An operator starts the flow of hot wax by pushing a mould back, with up to 4 N, against this plate, which hangs on a lever above a work surface. Its datum is the axis of a 3 mm pin, 45.2 mm between head and clip, that slides up to 10 mm down slots in the lever: the lever's two cheeks are 40.8 mm apart over their outer faces, with a wave washer on each that gives 20 N at 0.6 mm; their front edges run straight, 6.1 mm ahead of the axis, and end in a 6.1 mm radius about the slot's lowest point; a web of the lever ends 4 mm above the pin's top position; and the work surface is 33 mm below that position. Down to 8 mm the plate must bear on the cheeks when pushed, and at 10 mm it must fold back by 180 degrees; wax at 75 °C and ethanol wet it, and 2,000 are needed a year.

A shallow channel does this: a front face with two cheeks outside the lever's, laser-cut from 1.52 mm stainless steel and bent twice. It is 45 mm wide, which fits the pin and leaves 0.6 mm for each washer.

The face's inner side lies 6.8 mm ahead of the pin, but at the outer edges of the lever's cheeks the inside radius of the bends brings that down to 6.47 mm, just beyond the lever's 6.1. A push therefore brings it to rest at the foot of the straight edges, after about 2 degrees of tilt at the top setting and 11 at the lowest. At the slot's end it swings round the radius with 0.37 mm to spare. A face 0.3 mm nearer the pin would tilt by only 0.4 and 2 degrees, but it would clear the radius by 0.07 mm, which is less than bent sheet can be held to, so it might bind.

The lower edge is 21 mm below the pin. That is 12 mm above the work surface at the top setting and 4 mm at the lowest. When it folds, its front corner sweeps 22.6 mm, and the surface is then 23 mm away, so it can't be much longer. The upper edge, 4 mm above the pin, meets the lever's web as a stop. The pin's holes are drilled in line after bending.

The part in FreeCAD (millimetres):

```python
"""Pressure plate, in the machine's coordinates: the pin's axis lies along x at y = 432, z = 121, in its top position. The operator is at +y, and z points up."""

import math

import FreeCAD as App
import Part
from FreeCAD import Vector

SIDES = (-1, 1)
BRACKET_T = 1.52
LEVER_X = 22.5
LEVER_Y = 440
FACE_OUT = 0.3  # the face stands this far ahead of the lever's front, to clear the round ends of its cheeks when it folds
FLAP_PIVOT = (432, 121)
PIN_HOLE = 3.1
KNEE_Z = 125
FLAP_Z = 100


def outline(corners):
    """A closed outline; a fourth number rounds that corner."""
    points = [Vector(*c[:3]) for c in corners]
    ends, arcs = [], []
    for i, (p, c) in enumerate(zip(points, corners)):
        if len(c) == 3:
            ends.append((p, p))
            arcs.append(None)
            continue
        r = c[3]
        a = (points[i - 1] - p).normalize()
        b = (points[(i + 1) % len(points)] - p).normalize()
        half = a.getAngle(b) / 2
        start = p + a * (r / math.tan(half))
        end = p + b * (r / math.tan(half))
        middle = p + (a + b).normalize() * (r / math.sin(half) - r)
        ends.append((start, end))
        arcs.append(Part.Arc(start, middle, end).toShape())
    edges = []
    for i, arc in enumerate(arcs):
        edges.append(Part.LineSegment(ends[i - 1][1], ends[i][0]).toShape())
        if arc:
            edges.append(arc)
    return Part.Face(Part.Wire(edges))


def folded(x, y, t, start, end):
    """A sheet folded back at both sides; the inside radius of its bends is t."""
    corners = [
        (x, y - 4, start),
        (x, y, start, 2 * t),
        (-x, y, start, 2 * t),
        (-x, y - 4, start),
        (-x + t, y - 4, start),
        (-x + t, y - t, start, t),
        (x - t, y - t, start, t),
        (x - t, y - 4, start),
    ]
    return outline(corners).extrude(Vector(0, 0, end - start))


def cheeks(corners, x):
    return [
        outline([(s * x, *c) for c in corners]).extrude(Vector(-s * BRACKET_T, 0, 0))
        for s in SIDES
    ]


x, y = LEVER_X, LEVER_Y + FACE_OUT
part = folded(x, y, BRACKET_T, FLAP_Z, KNEE_Z)
part = part.multiFuse(
    cheeks([(y - 3.5, FLAP_Z), (y - 3.5, KNEE_Z), (427.5, KNEE_Z, 3), (427.5, KNEE_Z - 8, 4), (y - 7.5, FLAP_Z)], x)
).removeSplitter()
part = part.cut(Part.makeCylinder(PIN_HOLE / 2, 2 * x, Vector(-x, *FLAP_PIVOT), Vector(1, 0, 0)))

result = part
Part.show(result)
```
